Each mop disc of a cleaning robot plugs into its drive by a short stem. The drive has a hexagon socket, 6.3 mm across flats at its mouth and 10 mm deep, with a magnet of 6 x 2 mm at the bottom that must hold the disc up. The disc's plastic boss is moulded round the stem's other end and is 6.9 mm deep there; it must neither turn nor pull off when the owner tugs the disc free. The stem passes 0.2 N m, 0.6 N m at peak, and is wet most of its life. Two go into every robot, 600,000 a year.

Two demands settle the material: the stem must not rust, and a magnet must hold it. Common 304 stainless is hardly magnetic. A magnet holds 420, but that falls short on rust: it has only 12 to 14% chromium, and in soft bar carbides tie up part of that, so a stem that is wet most of its life would rust. So I took 430, which a magnet also holds, and which has 16 to 18% chromium and needs no hardening.

Drawn hexagon bar of 6 mm across flats fits the socket as it comes, with 0.3 mm of play at the mouth, and needs no machining along its sides. The same flats keep the plastic boss from turning. Twisting at 0.6 N m gives about 15 MPa in the full bar and a few times that at the edge of its cross hole, which is still little for steel.

The bar is sawn to 17 mm: 6.9 mm in the boss and 10.1 mm standing out, so the end reaches the magnet before the boss touches the drive. A 2.5 mm hole is drilled through two opposite flats, 3.5 mm from the lower end. Plastic flows through it in moulding and locks the stem against the pull. Tumbling takes off the burrs.

The model, in build123d:

```python
"""Mop stem."""

from build123d import *

CUT = Mode.SUBTRACT
DRAFT = 0.7  # degrees, on moulded walls that name no other
MOP_STEM_AF, MOP_STEM, MOP_STEM_HOLE = 6, (3.5, 20.5), (2.5, 3.5)  # the cross hole's size and height


def discs(points, d):
    with BuildSketch() as s:
        with Locations(*points):
            Circle(d / 2)
    return s.sketch


def disc(r, x=0, y=0):
    return discs([(x, y)], 2 * r)


def hexagon(across_flats):
    with BuildSketch() as s:
        RegularPolygon(across_flats / 2, 6, major_radius=False)
    return s.sketch


def extruded(sketch, z0, z1, draft=DRAFT, on=Plane.XY):
    """The sketch from z0 to z1 over a plane, narrowing toward z1 by the draft."""
    solids = []
    for face in sketch.faces():
        solid = Solid.extrude(face, (0, 0, z1 - z0))
        if draft:
            walls = [f for f in solid.faces() if f.bounding_box(optimal=False).size.Z > abs(z1 - z0) / 2]
            solid = solid.draft(walls, Plane((0, 0, 0), z_dir=(0, 0, z1 - z0)), draft)
        solids.append(solid.moved(on.location * Pos(0, 0, z0)))
    return solids


def pad(sketch, z0, z1, draft=DRAFT, on=Plane.XY):
    add(extruded(sketch, z0, z1, draft, on))


def pocket(sketch, z0, z1, draft=DRAFT, on=Plane.XY):
    add(extruded(sketch, z0, z1, draft, on), mode=CUT)


def plate(sketch, z0, z1, on=Plane.XY):
    pad(sketch, z0, z1, 0, on)


def pierce(sketch, z0, z1, on=Plane.XY):
    pocket(sketch, z0, z1, 0, on)


FRONTAL = Plane((0, 0, 0), x_dir=(-1, 0, 0), z_dir=(0, 1, 0))  # sketches in (-x, z), heights along +y

# Drawn hexagon bar of 430 stainless; the holder is moulded round it and through its cross hole
with BuildPart() as p:
    plate(hexagon(MOP_STEM_AF), 0, MOP_STEM[1] - MOP_STEM[0])
    pierce(disc(MOP_STEM_HOLE[0] / 2, 0, MOP_STEM_HOLE[1]), -MOP_STEM_AF, MOP_STEM_AF, FRONTAL)

result = p.part
```
